This is the V-0 body of an indoor two-wire earth terminal, 500,000 a year, under 9 mm wide, standing in a row on a 35 ± 0.3 mm rail with flanges up to 1.5 mm thick. From the rail's top face and a centre line 16.6 mm right of the rail's middle, it holds a copper bar 1.2 × 7.0 mm, top 9.3 mm up, whose arms start 14.2 mm to either side, lean 34° outward and have back-edge notches 3.4 × 2 mm, 4 mm up, and front-edge flanges that reach 6.8 mm outward from the arms' inner faces; a 12 × 17 mm spring loop inside each arm; and a 1.8 mm foot plate whose left jaw a screwdriver must draw 1.2 mm outward. Wires up to 3.3 mm enter along the arms' outer faces and pull with 80 N, a 3.5 mm blade must hold each spring open, and bridge prongs reach the bar's 2.6 × 1.8 mm openings 2.25 mm either side of centre.

In a row, each body can close its neighbour. This one therefore has a 0.9 mm back wall and is open on the other side, 8.1 mm wide. It is injection moulded in polyamide 6 V-0, with pockets that draw toward either face at 0.5° draft.

At each shoulder a wire funnel with a 4.4 mm throat and a tool channel both flare outward, so one slanted slide forms both. The two 2.8 mm bridge shafts are drilled. A ramp and seat inside each spring room hold the blade's tip.

A key fills each bar notch with 0.15 mm of play at either end. Its 4.9 mm² root carries 80 N at 16 MPa. The rail seat is 35.3 mm wide at its narrowest, for the widest rail.

At the left, a notched slipper hangs on a thin wall that bends, and its stud draws the foot's jaw outward. Ledges carry the foot plate, and three barbs lap its edge by 0.6 mm.

The model, in CadQuery:

```python
"""Housing, lying on its back wall: x from the centre line, y up from 1.2 mm below the rail's top face, z from the back."""

import cadquery as cq
from math import atan2, copysign, cos, degrees, radians, tan

RAIL_W, RAIL_T, RAIL_H, RAIL_X, RAIL_Y, DEEP_RAIL_T = 35, 1, 7.5, -16.6, 1.2, 1.5
SHOULDER_L, SHOULDER_R = RAIL_X - RAIL_W / 2, RAIL_X + RAIL_W / 2 + 0.3
HOOK_Y, SHOULDER_Y = RAIL_Y - DEEP_RAIL_T - 0.1, RAIL_Y - RAIL_T  # its hook under the right flange, its left shoulder's end
SOLE_Y = RAIL_Y - RAIL_H + 0.6  # the slipper's sole, raised to clear the mounting plate
BAR_T = 1.2
BAR_HALF = 14.2
BAR_Y = 10.5
LEAN = 34
BAR_Z0, BAR_Z1, BAR_UNDER = 0.9, 7.9, BAR_Y - BAR_T
ARM = cq.Location((BAR_HALF, BAR_Y, 0), (0, 0, 1), -LEAN)
FLANGE_R = 1
FLANGE_OUT = 6.8
WEB_Z = BAR_Z1 - BAR_T - FLANGE_R
CLAMP_Z = 4.5
TANG_W = 4.3
TANG_Z0 = CLAMP_Z - TANG_W / 2
KEY_AT, KEY_L, KEY_H = 4, 3.4, 2  # a notch in each arm's back edge
BRIDGE_X = 2.25
BRIDGE_Z = 5.5
FOOT_T, FOOT_Z, BEAM_Y, CORNER_R = 1.8, 4, 2.4, 0.3
HEAD_H = 0.4
WIDTH, BACK, DRAFT, TOP, RECESS_Y, BASE_Y, RIB = 8.1, BAR_Z0, 0.5, 41.1, 30.6, RAIL_Y + 0.2, 1
BLOCK_Y, SEAT_Z, TANG_FLOOR = BAR_Y + HEAD_H + 0.2, FOOT_Z - 0.2, TANG_Z0 - 0.3


def left(corners):
    """The same corners on the left side, in the same sense of rotation."""
    return [(-x, *rest) for x, *rest in reversed(corners)]


WEDGE = [(SHOULDER_R, BASE_Y), (SHOULDER_R, HOOK_Y), (-0.2, HOOK_Y), (-0.2, -2.6, 1), (-1.4, -3.9, 1), (-1.4, -6.3, 1.1),
         (38.4, 1.9, 1), (37.8, 6, 2), (34.8, 10.5, 12), (34.8, 17.5, 10), (36.8, 21.3, 1), (36.2, 29.6, 1.5)]
CROWN = [(19.1, TOP, 7), (14.6, TOP, 0.8), (13.7, 39.2), (14.2, 38.7), (14.2, 38), (7.9, 38), (7.9, 38.7), (8.4, 39.2),
         (7.7, TOP, 0.8), (4.8, TOP, 1.2), (4.8, RECESS_Y)]
WING = [(-32.6, 32, 3), (-41, 32, 0.8), (-46.2, 28.8, 0.8), (-46.2, 27.6, 0.5), (-35.5, 27.6), (-35.9, 13.7, 2.5),
        (-45.2, 13.7, 1), (-48.3, 11.5, 1), (-48.3, 7.2, 0.6)]
SLIPPER = [(-44.4, 7.2), (-47, -1.8, 3), (-47.1, -4.1, 0.6), (-49, -4.1, 0.6), (-48.9, -0.9, 0.8), (-50.7, -0.9, 0.8),
           (-50.8, SOLE_Y, 1.8), (-44, SOLE_Y, 5), (-37.4, -5, 2), (-34.5, -2.8, 5), (-33.6, -0.8, 0.5), (-36.8, -0.8),
           (-37.6, 0.1), (-45.5, 0.1), (-43.6, 7.4, 0.4), (-42.4, 7.4, 0.4), (-44.1, BASE_Y)]
SHOULDER = [(-36.9, BASE_Y), (-36, SHOULDER_Y), (SHOULDER_L, SHOULDER_Y, 0.5), (SHOULDER_L, BASE_Y)]  # rounded to lead the rail in
OUTLINE = WEDGE + CROWN + left(CROWN) + WING + SLIPPER + SHOULDER
CLAMP_ROOM = [(20.7, 7.5), (25.5, 14.7, 1), (29.7, 11.9, 0.6), (32.2, 14.9, 0.7), (24.5, 23.5), (18.6, 26.6),
              (14.2, 33.8, 0.4), (8.2, 25.3, 8), (7.4, 17.5, 4), (5.9, 14.4), (7.7, 13.2), (7.7, BLOCK_Y)]
FOOT_ROOM = [(-21.7, 7.2), (-25.9, 13.3, 0.6), (-29.8, 10.6, 1.3), (-34.8, 17.7), (-35, 12.8, 2.5), (-41, 12.8, 1),
             (-43.1, 9.7, 1), (-43.5, 7), (-44.3, 2.8), (-30.5, 2.8), (-29.5, 2.2), (3.4, 2.2), (3.4, -1.6), (-0.4, -4),
             (0.4, -5), (14.8, -2.1), (14.9, 4.4, 6), (14, 6.8, 1), (14.7, 8.9, 1), (15.7, 9.9), (16.7, 9.2), (15.6, 7, 1),
             (16.6, 4, 6), (16.4, 0.8, 6), (15.5, -1.9, 0.6), (36.9, 2.5), (36.9, 4.7), (21, 4.8), (19.7, 5.8)]
TWIN_POCKETS = [
    [(6, 30.8), (11.8, 32.6, 1), (13.2, 34.4, 1), (14.8, 34.9), (17.4, 40.4), (15.3, 39.9), (15, 37.2), (7.1, 37.2),
     (7.1, 39.9, 0.5), (6, 39.9, 0.5)],
    [(5.9, 29.7), (5.9, 25.9), (5, 25.2), (5, 24.3), (7, 24.3), (7.9, 27, 5), (10.8, 31.4)],
    [(4.7, 23.5), (4.7, 17.6, 0.6), (6.1, 17.6, 0.6), (6.7, 23.5)]]
POCKETS = [
    [(22.3, 5.7), (36.7, 5.6), (33.9, 10.2, 12), (33.9, 17.7, 10), (35.8, 21.5, 1), (35.3, 25.9, 0.45), (30.2, 18.5),
     (33.3, 14.9, 1.5), (29.8, 10.6, 1.4), (25.9, 13.3, 0.4), (22.3, 7.2)],
    [(-34.6, 25.9, 0.45), (-34.7, 20.3), (-32.3, 16.2), (-30.2, 18.5)],
    [(-45.1, 28.4, 0.45), (-36.7, 28.4), (-39.5, 31.2), (-40.7, 31.2)],  # in the wing; it follows the funnel's flare
    [(-47.3, 8.2), (-43.7, 8.2), (-45.6, 9.6, 2), (-46.5, 11.2), (-47.3, 10.6)]]
FOOT_SEATS = [  # the rim is cut down to clear the foot at the slipper and at both pads
    [(-44.2, -7), (-30.4, -7), (-30.4, 0.9), (-26.9, 3.2), (-44.2, 3.2), (-46, -2), (-45.3, -2.4),
     (-45.3, -3.8), (-44.7, -4.4)],
    [(-3.7, 2.6), (-2.4, 0.5), (-2.4, -3.8), (3.9, -3.8), (3.9, 2.6)]]
POST = [(18.7, 23.3), (16.6, 24.7, 1.5), (14.9, 23.4), (16.3, 22.4), (13.2, 17, 1), (12, 17, 1), (10.9, 17.7), (10.3, 16.9),
        (11.6, 15.9), (11.7, 14.5), (12.6, 14.2), (13.3, 14.9), (14.2, 14.2), (14.8, 15), (14.3, 16.3)]
SLIPPER_CORING = [(-44.8, -4.7, 0.6), (-38, -4.1, 1), (-35.7, -2.4, 1), (-35.3, -1.6, 0.3), (-44.8, -1.6, 0.6)]
STUD = [(-41.5, -1.2, 0.5), (-41.5, -2.2, 0.5), (-39, -2.2, 0.6), (-37.2, -1), (-37.9, -0.4), (-38.7, -1.1), (-39.8, -0.6, 0.8)]
FINGER = [(-35.4, 1.7), (-34, 1.7), (-34, 2.9, 1), (-32.9, 4.7), (-30.6, 4.9), (-30.6, 5.9), (-33, 6.2)]
LATCH_STOP = [(-41.8, 1.8), (-40.8, 1.8), (-40.8, 4.2, 4), (-40, 6), (-40.8, 6.4), (-41.8, 4.2, 4)]
LATCH_STOP_RIB = [(-41.2, 4.2), (-37, 4.2), (-37, 5.2), (-41.2, 5.2)]
TOOL_SEAT = [(-13.4, 10.1), (-13.4, 8.6), (-10.1, 1.8), (-9.2, 1.8), (-9.2, 3.2), (-10.2, 3.2, 0.1), (-10.2, 5, 2)]
TOOL_SEAT_Z = 6.7
POST_RIBS = [((-6.3, 11.1), 3.6, 1.2), ((-3.9, 1.3), 1, 2.8)]
PEG_HOLES, PEG_D, PEG_BOSS_D = [(-44.2, 11.6), (31.3, 6.8)], 2.5, 4.1
SEAT_PLAY, PIP_D = 0.1, 1.4  # the bar lies between two pips above and the ledges below
PIPS = [(x, BAR_Y + SEAT_PLAY + PIP_D / 2) for x in (-4.3, 4.3)]
BACKING_X, BACKING_AT, BACKING_L = BAR_T + SEAT_PLAY, 10.3, 4
TANG_POCKET = [(-5.3, 14.8), (BACKING_X, 15.4), (BACKING_X, 19.2), (-1.1, 20.6), (-5.7, 20.6)]
CRUSH_RIB_YS, CRUSH, KEY_W, KEY_PLAY = (5.5, 7.8), 0.1, 1.6, 0.15
LEDGE_FROM = 3.4
LEDGES = [(-24, 6.4), (-19, 6.4)] + [(x, BAR_UNDER - SEAT_PLAY) for x in (-10.5, -6.5, 0, 4.7)]  # x, upper end
WIRE_STOP_AT, WIRE_STOP_L = (4.6, 1.4), 6.2
BARB_XS, BARB_R, BARB_TIP_R = (-27, -16, -4.2), 0.8, 0.2
BARB_CATCH, BARB_Z = 0.6, FOOT_Z + FOOT_T + 0.2
BARB_Y, BARB_WINDOW = BEAM_Y + BARB_CATCH - BARB_R, (2.1, 1.4)  # a mould window under each barb
EJECTOR_PADS = [(-41.1, 31), (-40.8, 12.8), (15.4, -2)]
EJECTOR_MARKS, MARK_D, MARK_DEPTH = EJECTOR_PADS + [(-49.8, -1.8), (-46.2, -4.8), (37.5, 2.4)], 1, 0.1
BLOCK_POCKET_YS, BLOCK_POCKET = (15.7, 22.4), (2.9, 5.8)
SHAFT_D, SHAFT_WALL = 2.8, 0.8  # two shafts for plug-in bridges, and their wall toward the corings at the back
BLOCK_CORINGS = [((-BRIDGE_X, 20.9), 3.1, 17.4), ((BRIDGE_X, 28), 3.1, 3.1)]  # blind, behind the shafts
CORING_AT, CORING, CORING_DEPTH, CORING_WEB = (-2.7, 24.4), (4, 5), 2.4, 1.2
FUNNEL = [(15, 0.9, 5.3, 2.3, 6.7, 1.9), (20, 0.9, 6.4, 1.3, 7.1, 2.4), (34, 0.9, 9.3, 0.9, 7.3, 2.7)]
TOOL_CHANNEL = [(15, -12.9, -7.9, 2.2, 6.8, 0.5), (34, -10.1, -4, 1.7, 7.3, 1)]  # it aims at the gap behind the spring


def contour(corners, z, inset=0):
    """Start, middle, end, centre and turn of the round at each corner, with the whole contour drawn in by the inset."""
    points = [cq.Vector(c[0], c[1], z) for c in corners]
    following = points[1:] + points[:1]
    area = sum(p.x * q.y - q.x * p.y for p, q in zip(points, following))
    shift = copysign(inset, area)  # toward the left of the way round
    rounds = []
    for corner, before, at, after in zip(corners, points[-1:] + points[:-1], points, following):
        u, v = (at - before).normalized(), (after - at).normalized()
        turn = atan2(u.cross(v).z, u.dot(v))
        radius = (*corner, CORNER_R)[2]
        if radius:
            radius -= shift * copysign(1, turn)
        at = at + cq.Vector(-u.y - v.y, u.x + v.x, 0) * (shift / (1 + u.dot(v)))
        inward = (v - u).normalized()
        centre = at + inward * (radius / cos(turn / 2))
        trim = radius * tan(abs(turn) / 2)
        rounds.append((at - u * trim, centre - inward * radius, at + v * trim, centre, turn))
    return rounds


def cap(rounds):
    """The flat face inside a contour."""
    edges = []
    for i, (start, middle, end, _, _) in enumerate(rounds):
        edges.append(cq.Edge.makeLine(rounds[i - 1][2], start))
        if start != end:
            edges.append(cq.Edge.makeThreePointArc(start, middle, end))
    return cq.Face.makeFromWires(cq.Wire.assembleEdges(edges))


def quad(*points):
    return cq.Face.makeFromWires(cq.Wire.makePolygon(points, close=True))


def drafted(outlines, start, end):
    """Prisms of lists of corners between two heights, narrowing toward their end by the draft."""
    prisms = []
    for corners in outlines:
        base = contour(corners, start)
        tip = contour(corners, end, abs(end - start) * tan(radians(DRAFT)))
        faces = [cap(base), cap(tip)]
        for i, ((a, _, b, centre, turn), (a_tip, _, _, centre_tip, _)) in enumerate(zip(base, tip)):
            faces.append(quad(base[i - 1][2], a, a_tip, tip[i - 1][2]))
            if a != b:
                sector = cq.Solid.revolve(quad(centre, a, a_tip, centre_tip), degrees(abs(turn)),
                                          centre, centre + cq.Vector(0, 0, copysign(1, turn)))
                faces.append(sector.faces("%CONE"))
        prisms.append(cq.Solid.makeSolid(cq.Shell.makeShell(faces)))
    return cq.Workplane().newObject(prisms)


def drafted_discs(places, diameter, start, end):
    """Round pins or holes with the same draft."""
    height = abs(end - start)
    tip_r = diameter / 2 - height * tan(radians(DRAFT))
    return cq.Workplane().newObject([
        cq.Solid.makeCone(diameter / 2, tip_r, height, cq.Vector(x, y, start), cq.Vector(0, 0, end - start))
        for x, y in places])


def rectangle(at, width, length):
    return [(at[0] + u * width / 2, at[1] + v * length / 2) for u, v in ((-1, -1), (1, -1), (1, 1), (-1, 1))]


def arm_point(x, y):
    return (ARM * cq.Location((x, y, 0))).toTuple()[0][:2]


def on_arms(corners):
    """The same outline in the frames of both arms, the right one first."""
    right = [(*arm_point(x, y), *rest) for x, y, *rest in corners]
    return [right, left(right)]


def across_arm(along):
    """The plane square to the right arm, so far along it."""
    return cq.Plane(ARM * cq.Plane.named("XZ", (0, along, 0)).location)


def entry_cores():
    """Wire funnels and tool channels of both shoulders"""
    cores = []
    for sections in (FUNNEL, TOOL_CHANNEL):
        first = sections[0][0]
        sketches = [
            cq.Sketch().rect(x1 - x0, z1 - z0).vertices().fillet(radius)
            .moved(cq.Location(((x0 + x1) / 2, (z0 + z1) / 2, first - along)))
            for along, x0, x1, z0, z1, radius in sections]
        cores.append(cq.Workplane(across_arm(first)).placeSketch(*sketches).loft(ruled=True))
    funnel, channel = cores
    return funnel.union(channel).mirror("YZ", union=True)


def shoulder_coring():
    """The trough between wire funnel and tool channel, in both shoulders."""
    return (
        cq.Workplane(across_arm(CORING_AT[1]))
        .moveTo(CORING_AT[0], WIDTH)
        .circle(CORING_DEPTH)
        .extrude(CORING[1], both=True)
        .mirror("YZ", union=True)
        .intersect(drafted(on_arms(rectangle(CORING_AT, *CORING)), WIDTH, BACK))
    )


def back_cores():
    """What is cored from the back: shoulders, middle block, slipper and the windows under the barbs"""
    window_y = BARB_Y - BARB_Z * tan(radians(DRAFT)) + BARB_WINDOW[1] / 2
    windows = [[(*c, 0) for c in rectangle((x, window_y), *BARB_WINDOW)] for x in BARB_XS]
    return (
        drafted(on_arms(rectangle(CORING_AT, *CORING)), 0, WIDTH - CORING_DEPTH - CORING_WEB)
        .add(drafted([SLIPPER_CORING], 0, SEAT_Z - CORING_WEB))
        .add(drafted(windows, 0, BARB_Z))
        .add(drafted([rectangle(*c) for c in BLOCK_CORINGS], 0, BRIDGE_Z - SHAFT_D / 2 - SHAFT_WALL))
    )


def moulding():
    rooms = [CLAMP_ROOM + left(CLAMP_ROOM) + FOOT_ROOM, *POCKETS, *TWIN_POCKETS, *map(left, TWIN_POCKETS)]
    # Crush ribs back the bar's flanges while the blade opens a spring
    spots = [arm_point(FLANGE_OUT + RIB / 2 - CRUSH, y) for y in CRUSH_RIB_YS]
    crush_ribs = [(side * x, y) for x, y in spots for side in (-1, 1)]
    ledges = [rectangle((x, (LEDGE_FROM + end) / 2), RIB, end - LEDGE_FROM) for x, end in LEDGES]
    block_pockets = [rectangle((BRIDGE_X, y), *BLOCK_POCKET) for y in BLOCK_POCKET_YS]

    housing = (
        drafted([OUTLINE], WIDTH, 0)
        .cut(drafted(rooms, WIDTH, BACK))
        .cut(drafted(on_arms(TANG_POCKET), WIDTH, TANG_FLOOR))
        .cut(drafted(FOOT_SEATS, WIDTH, SEAT_Z))
    )
    # Spring posts, finger under a lobe of the foot's left jaw, peg boss, pips, crush ribs and release stud
    housing = (
        housing.union(drafted([POST, left(POST), FINGER], BACK, WIDTH))
        .union(drafted_discs(PEG_HOLES[1:], PEG_BOSS_D, BACK, WIDTH))
        .union(drafted_discs(PIPS + EJECTOR_PADS, PIP_D, BACK, WIDTH))
        .union(drafted_discs(crush_ribs, RIB, BACK, WIDTH))
        .union(drafted([STUD], SEAT_Z, WIDTH))
    )
    # Wire stop of the left clamp
    housing = housing.union(drafted(on_arms(rectangle(WIRE_STOP_AT, WIRE_STOP_L, RIB))[1:], BACK, WEB_Z))
    # Seats for the blade, low ribs of the posts, and the stop on which the jaw's lobe lands
    housing = housing.union(drafted(on_arms(TOOL_SEAT), BACK, TOOL_SEAT_Z))
    for rib in POST_RIBS:
        housing = housing.union(drafted(on_arms(rectangle(*rib)), BACK, WEB_Z))
    housing = housing.union(drafted([LATCH_STOP], BACK, WEB_Z)).union(drafted([LATCH_STOP_RIB], BACK, SEAT_Z))
    # Keys in the notches of the bar's arms, which take a pull on the wire
    key = rectangle((KEY_PLAY + KEY_W / 2, KEY_AT), KEY_W, KEY_L - 2 * KEY_PLAY)
    housing = housing.union(drafted(on_arms(key), BACK, BACK + KEY_H - KEY_PLAY))
    # Ribs that back the arms, under the wire's path
    backing = rectangle((BACKING_X + RIB / 2, BACKING_AT), RIB, BACKING_L)
    housing = housing.union(drafted(on_arms(backing), BACK, TANG_FLOOR))
    # Ledges behind the foot's beam, and the barbs that snap over it
    housing = housing.union(drafted(ledges, BACK, FOOT_Z))
    for x in BARB_XS:
        housing = housing.union(
            cq.Workplane(obj=cq.Solid.makeCone(BARB_R, BARB_TIP_R, WIDTH - BARB_Z, cq.Vector(x, BARB_Y, BARB_Z))))
    # Peg holes, pockets of the middle block, coring of the shoulders, entries
    housing = (
        housing.cut(drafted_discs(PEG_HOLES, PEG_D, WIDTH, BACK))
        .cut(drafted(block_pockets, WIDTH, BACK))
        .cut(entry_cores())
        .cut(shoulder_coring())
        .cut(back_cores())
    )
    # Marks of the ejector pins
    return housing.cut(drafted_discs(EJECTOR_MARKS, MARK_D, WIDTH, WIDTH - MARK_DEPTH))


# Bridge shafts: round and drilled, as the mould can't run a third slide between its two slanted ones
shafts = (
    cq.Workplane("XZ", origin=(0, RECESS_Y, BRIDGE_Z))
    .pushPoints([(-BRIDGE_X, 0), (BRIDGE_X, 0)])
    .circle(SHAFT_D / 2)
    .extrude(RECESS_Y - BAR_Y)
)

result = moulding().cut(shafts)
```
